Two driven wheels of a 50 g solar vehicle share this axle. Distances are from the vehicle's middle.

- Wheels: plastic, bore 1.96, hubs 5 long, pressed on from each end. The hubs sit from 24 to 29 on both sides. Each tyre carries 0.16 N at 26.
- Gear: plastic, bore 1.97, 5 long, pressed on near the middle. It brings at most 5 mN m, as the tyres skid by then.
- Bearings: plain 2.1 mm holes in plastic walls whose outer faces are at 12. Speed 300 rpm.
- Collars: soft plastic, bore 1.9, pushed on outside the walls.
- Assembly: the axle is pushed through walls, spacers and gear from one side.
- Room: 32 to each side.
- Outdoors, mostly dry, never oiled.
- Quantity: 1,000 a year.

All the bores suit one diameter. At 2 mm the wheels get 0.04 of interference, the gear 0.03 and the collars 0.1, and the wall holes keep 0.1 of play. So the axle needs no shoulders, and plain ground rod to h7 serves as it comes. Only sawing, facing and chamfering remain.

I choose stainless 303, since the axle runs unoiled outdoors and rust would wear the plastic holes.

The length is 58, so the ends are flush with the hubs. That makes the wheels' position easy to see when they are pressed on. A 0.3 mm chamfer at both ends leads the rod into the tight bores.

Strength is no issue. Bending is 0.16 N × 14 mm over 0.785 mm³, about 3 MPa, and 5 mN m of torque adds about 3 MPa of shear.

The model, in FreeCAD:

```python
"""Rear axle."""

import FreeCAD as App
import Part
from FreeCAD import Vector

SHAFT_D, LEAD_IN = 2, 0.3
RIM_W = 4
WHEEL_HUB_L = 5
TRACK = 52
WHEEL_Y = (TRACK - RIM_W) / 2
REAR_AXLE_L = 2 * (WHEEL_Y + WHEEL_HUB_L)  # the wheels go on until the axle's ends are flush
length = REAR_AXLE_L

shaft = Part.makeCylinder(SHAFT_D / 2, length, Vector(0, 0, -length / 2))
shaft = shaft.makeChamfer(LEAD_IN, [e for e in shaft.Edges if isinstance(e.Curve, Part.Circle)])

result = shaft
Part.show(result)
```
